Two spring leaves feed current to slip rings on a rover's turning hand. Design the rod that carries their holder from the wrist's housing.

The housing's underside is 0, and the rod points down from it, parallel to the rings' axis. The printed housing has room for a socket 10 mm deep. The printed nylon holder sits from 73 to 99 mm. Both sockets will be made to your section, with 0.1 mm of room for glue all round, and both joints may be permanent.

The leaves touch their rings at 79.5 and 91.5 mm, about 71 mm to the side of the rod, with 1.5 N each. They get that force from being sprung back 5.6 mm, so the holder must sit at the right angle. Open to dust. Two a year.

Angle matters more than strength here. The leaves touch 71 mm from the rod, so one degree of turn shifts them by 1.2 mm, out of a preload of 5.6. A plain round rod would have to be lined up by eye while the glue sets. I mill a flat 0.8 mm deep at each end, both in one set-up so that they agree, and the D-shaped sockets then set the angle, provided that flat lies on flat. The flats are only 4.1 mm wide, so the 0.1 mm of glue room would let even a centred rod turn by 3° either way in each socket. Both together make 7 mm at the leaves, more than their whole preload. A narrow strip of shim, glued in behind the rod opposite each flat, takes up that room. It is 0.2 mm thick by the drawing, but printed sockets vary and a gap of 0.1 mm would give back the 3°, so I pick for each socket the thickest strip that still pushes in, and a square on the housing's underside keeps the rod upright while the glue sets.

The rod is 6 mm C360 brass, bright bar sawn to 109 mm: 10 mm in the housing and 99 below it. Brass needs no coating in dry air. The leaves' 3 N, on average 85.5 mm down, bend it with 0.26 N m, or 12 MPa, and move it by 0.1 mm. At 71 mm to the side they also twist it with 0.21 N m, or 5 MPa, which turns it by 0.2° between the sockets and moves the leaves by another 0.2 mm. Together that is 6% of their 5.6 mm, which the leaves don't notice.

The upper flat runs 0.5 mm past the socket, and the lower one along the holder's full 26 mm. The rest stays round.

The model, in build123d:

```python
"""Brush rod. z points down, and the housing's underside lies at z = 32."""

from build123d import *

HOUSING_Z = 32
SLIP_W = 7
SLIP_AT = (109, 121)
BRUSH_FLAT = 2.2
BRUSH_SOCKET = 10
ON_BASE = (Align.CENTER, Align.CENTER, Align.MIN)
HOLDER_Z = (SLIP_AT[0] - 4, SLIP_AT[1] + SLIP_W + 3)
BRUSH_FLATS = ((HOUSING_Z - BRUSH_SOCKET, HOUSING_Z + 0.5), HOLDER_Z)

with BuildPart() as rod:
    with Locations((0, 0, BRUSH_FLATS[0][0])):
        Cylinder(3, HOLDER_Z[1] - BRUSH_FLATS[0][0], align=ON_BASE)
    for start, end in BRUSH_FLATS:
        with Locations((BRUSH_FLAT + 3, 0, start)):
            Box(6, 6, end - start, align=ON_BASE, mode=Mode.SUBTRACT)

result = rod.part
```
